The short sides of a packing table are each tied together at two heights, so one table takes four of these rails and we need 120 a year.

The rail spans between two upright legs of 40 × 40 mm slotted profile, whose axes are 380 mm apart. The legs' grooves face the rail: 8.2 mm wide at the mouth, 20 mm wide behind 4.5 mm lips. A 6.5 mm hole through each leg, in line with the rail's axis, lets a 5 mm key in from outside. The upper rail finishes flush with the legs' tops and lies under the table top, so in the worst case someone leans 300 N on its middle. The joint must also keep the legs square. The table is wiped with wet cloths.

The gap between the legs is 380 − 40 = 340 mm, and that is the rail's length. Its square-sawn ends, a full 40 × 40 mm, bear on the legs and keep the frame square without gussets.

I use the same kind of stock as the legs, 6063 profile with slot 8, so the shop buys one bar and the faces line up. Its 6.8 mm core is tapped M8, 22 mm deep, at both ends. A button-head M8 x 20 screw in each end slides into the leg's groove and is tightened through the leg; behind the 4.5 mm lip it has 15.5 mm of thread.

For the load in the middle I count only the four corner webs, about 60,500 mm⁴: 300 × 340 / 4 × 20 / 60,500 = 8 MPa. A smaller section would carry it too, but would no longer meet the leg face to face. No side holes are needed.

CAD program (FreeCAD, mm):

```python
"""Table end rail."""

import FreeCAD as App
import Part
from FreeCAD import Vector

UP = Vector(0, 0, 1)
DOWN = Vector(0, 0, -1)
SIDES = (-1, 1)
PROFILE = 40  # aluminium profile, slot 8
SLOT_8 = [(4.1, 0), (4.1, 4.5), (10, 4.5), (10, 8.2), (6, 12.2)]  # half a groove: across, deep
CORE, CORE_TAP = 6.8, 22  # a profile's core hole, tapped M8 at its ends
TABLE_LEGS = (810, 380)


def grooves(half, length):
    """T-grooves along the four sides of the profile."""
    edge = PROFILE / 2
    points = [Vector(edge - deep, across, 0) for across, deep in half]
    points += [Vector(edge - deep, -across, 0) for across, deep in half[::-1]]
    groove = Part.Face(Part.makePolygon(points + points[:1])).extrude(UP * length)
    return [groove.rotated(Vector(0, 0, 0), UP, angle) for angle in (0, 90, 180, 270)]


def profile_40(length):
    """Slot 8 profile, 40 x 40, standing on z = 0."""
    edge = PROFILE / 2
    bar = Part.makeBox(PROFILE, PROFILE, length, Vector(-edge, -edge, 0))
    corners = [e for e in bar.Edges if abs(e.CenterOfMass.z - length / 2) < 0.01]
    bar = bar.makeFillet(2, corners)

    core = Part.makeCylinder(CORE / 2, length)
    at = edge - 5
    hollows = [Part.makeBox(6, 6, length, Vector(i * at - 3, j * at - 3, 0)) for i in SIDES for j in SIDES]
    return bar.cut(grooves(SLOT_8, length) + [core] + hollows)


def tapped_ends(thread, depth, length):
    return [
        Part.makeCylinder(thread / 2, depth, Vector(0, 0, 0), UP),
        Part.makeCylinder(thread / 2, depth, Vector(0, 0, length), DOWN),
    ]


span = TABLE_LEGS[1]

length = span - PROFILE
rail = profile_40(length).cut(tapped_ends(8, CORE_TAP, length))

result = rail
Part.show(result)
```
